Equipment modules stand side by side with 1 mm between their flanks of galvanised steel, which are powder-coated. This part closes that seam against air and radio noise along one flank of each module, so 4,000 are needed a year. Measured from the module's front and lower edge, the flat land for it runs from 2 to 10.5 mm back, where screw heads begin, and from 16 to 587 mm up. Whenever a module is changed, the neighbouring flank slides across the part from front to back or the other way, while staying 1 mm from the land.

It must conduct, yield and survive being slid over, so it is conductive fabric over a foam core, bought as a profile and simply cut to length. No tool is needed.

The section is 1.5 mm thick and 6 mm wide. In the 1 mm gap it is squeezed by a third, which keeps it pressed on both flanks without much drag. The width fits the 8.5 mm land with room to spare beside the screw heads. The long edges are rounded by 0.5 mm, so that the neighbouring flank rides up on the fabric and does not catch it.

At 557 mm it ends about 7 mm inside each end of the land. That short length of seam stays open, and its effect on radio noise needs a test. Conductive adhesive holds the strip to the flank. Powder coat insulates, so on coated flanks the strip stops air but does not join them electrically. Before coating, the land and the band facing it on the neighbouring flank must be masked, from 2 to 10.5 mm back, to leave bare zinc under the strip and against it.

CAD program (CadQuery, mm):

```python
"""Gasket, upright along z, with its thickness along x and its width along y.

The origin is mid-section at its lower end: 6 mm behind the module's front and 23 mm above its lower edge.
"""

import cadquery as cq

FACE_H = 603
GASKET_T, GASKET_END = 1.5, 23  # squeezed by a third by a neighbour 1 mm away
GASKET_W = 6
length = FACE_H - 2 * GASKET_END

result = (
    cq.Workplane("XY")
    .rect(GASKET_T, GASKET_W)
    .extrude(length)
    .edges("|Z")
    .fillet(GASKET_T / 3)
)
```
